The robot's tool spindle must turn a full 360° but no further than about 183° each way, or its leads wind up. A stop that is fixed in place can't do that, so we want a loose one that gives way to either side.

It swings on a 4 mm shoulder screw, 10 long, in the upright side of the spindle's housing. A fixed 4 mm pin stands 18 above the pivot. A vane on the spindle, 8 wide and 1.5 thick, circles at a radius of 33 and passes straight above the pivot, 9 out from the housing's face. Its lower edge is 32 above the pivot; the plate that carries it is 42 above. The motor can press with 1.25 N m. One per robot, 300 a year.

The vane pushes the dog over, and the pin has to catch it just past upright. A round 13 mm window over the 4 mm pin leaves 4.5 mm of play at 18 mm from the pivot, or 14.4° to each side. The leaning nose then holds the vane about 3° past half a turn.

The nose is 5 wide and reaches 39 above the pivot. Upright, it passes 3 mm under the vane's plate; tipped, it still overlaps the vane by nearly 6 mm.

At a radius of 33 the motor presses with 38 N. Acting about 34 mm above the pivot, this puts 72 N on the pin, which 6061 bears easily. The body is 20 wide, leaving 3.5 mm beside the window. It is 9.9 thick, so it swings freely on the 10 mm shoulder and reaches out across the vane.

Outline, pivot and window are milled in one clamping, then the dog is tumbled.

The part in build123d (millimetres):

```python
"""R stop dog. The flag's vane tips it over until its window meets the pin, so R stops at -183 and at +183 degrees.
Between these the vane passes the home sensor once only; homing that meets a stop first turns back."""

from build123d import *

LEAD_IN = 0.4
DOG_T = 10
DOG_L = 39
DOG_PIN = 18
DOG_WINDOW = 13
CUT = Mode.SUBTRACT
DOWN = (Align.CENTER, Align.CENTER, Align.MAX)
FACING = {"+Z": Rot(), "-Z": Rot(180, 0, 0), "+X": Rot(0, 90, 0), "-X": Rot(0, -90, 0), "+Y": Rot(-90, 0, 0), "-Y": Rot(90, 0, 0)}
MIDDLE = [(0, 0)]


def on(face, level, points=MIDDLE):
    """Places on the face that looks that way, at that level; points give the other two coordinates in order."""
    k = "XYZ".index(face[1])
    return [Pos(*p[:k], level, *p[k:]) * FACING[face] for p in points]


def drill(places, d, depth):
    with Locations(*places):
        Cylinder(d / 2, depth, align=DOWN, mode=CUT)


def funnel(places, d, mouth):
    with Locations(*places):
        Cone(d / 2, mouth / 2, (mouth - d) / 2, align=DOWN, mode=CUT)


def seat(places, d, depth):
    """A reamed or bored H7 hole with its lead-in."""
    drill(places, d, depth)
    funnel(places, d, d + 2 * LEAD_IN)


half = [(5, -5), (10, DOG_PIN - 4), (10, DOG_PIN + 5), (2.5, DOG_PIN + 11), (2.5, DOG_L)]
with BuildPart() as dog:
    with BuildSketch() as outline:
        Polygon(*half, *[(-x, y) for x, y in reversed(half)], align=None)
        fillet(outline.vertices().filter_by_position(Axis.Y, -5, DOG_L - 1), 3.5)
        fillet(outline.vertices().group_by(Axis.Y)[-1], 2)
    extrude(amount=DOG_T - 0.1)
    seat(on("+Z", DOG_T - 0.1), 4.04, DOG_T)
    drill(on("+Z", DOG_T, [(0, DOG_PIN)]), DOG_WINDOW, DOG_T)

result = dog.part
```
